- Axle of a plastic gear that must spin and also slide sideways by 7 mm, in a hand-pulled toy drive.
- Datum: the gear's lower face. The gear is 6.0 mm long and bored 3.46 ± 0.035 mm.
- The ends run in two plastic slots, 3.7 mm wide: one from −1.6 to −0.1 mm, with its upper edge chamfered by 0.3 mm, the other from 6.1 mm up to the toy's outer skin at 8.4 mm.
- Nothing may stand out of that skin.
- A hard pull loads the gear with 32 N, 1.7 mm above the datum, and presses the axle against the slots' ends.
- Nothing else keeps the axle in the gear.
- Oiled at assembly; 50,000 needed each year.

Since nothing but the gear holds the axle, the two have to turn as one, and the axle's ends do the running in the slots. I head it from 3.5 mm stainless wire and cut it 10 mm long. It reaches from −1.7 to 8.3 mm, through the whole lower slot and to just under the skin.

A knurl 4 mm long and 3.56 mm across sits from 0.9 to 4.9 mm. It lies wholly inside the gear, so it bites by 0.1 mm there and never files at the slots. On both sides of it the plain wire is still 0.04 mm tight in the bore.

The lower slot takes about two thirds of the pull, 22 N. Between the chamfers of slot and axle 1 mm is left to bear it: 22 / (3.5 × 1) = 6 MPa, light for an oiled steel pin in a moulded slot. The play of 0.2 mm lets the axle slide freely, and both ends are chamfered by 0.3 mm.

The model, in CadQuery:

```python
"""Gear shaft.

Its lower end is at z = 0, 1.7 mm below the gear's lower face.
GEAR_SHAFT_Z and GEAR_KNURL_Z count from a level 6.1 mm below that face.
"""

import cadquery as cq

GEAR_SHAFT_D = 3.5
GEAR_SHAFT_Z = (4.4, 14.4)
GEAR_KNURL_Z = (7, 11)
SHAFT_CHAMFER = 0.3
KNURL_RISE = 0.06  # on the diameter, over the plain wire
diameter = GEAR_SHAFT_D
span = GEAR_SHAFT_Z
start, end = GEAR_KNURL_Z
edge = SHAFT_CHAMFER

rod = (
    cq.Workplane("XY")
    .circle(diameter / 2)
    .extrude(span[1] - span[0])
    .faces("<Z or >Z")
    .edges()
    .chamfer(edge)
)
knurl = (
    cq.Workplane("XY", origin=(0, 0, start - span[0]))
    .circle((diameter + KNURL_RISE) / 2)
    .extrude(end - start)
)

result = rod.union(knurl)
```
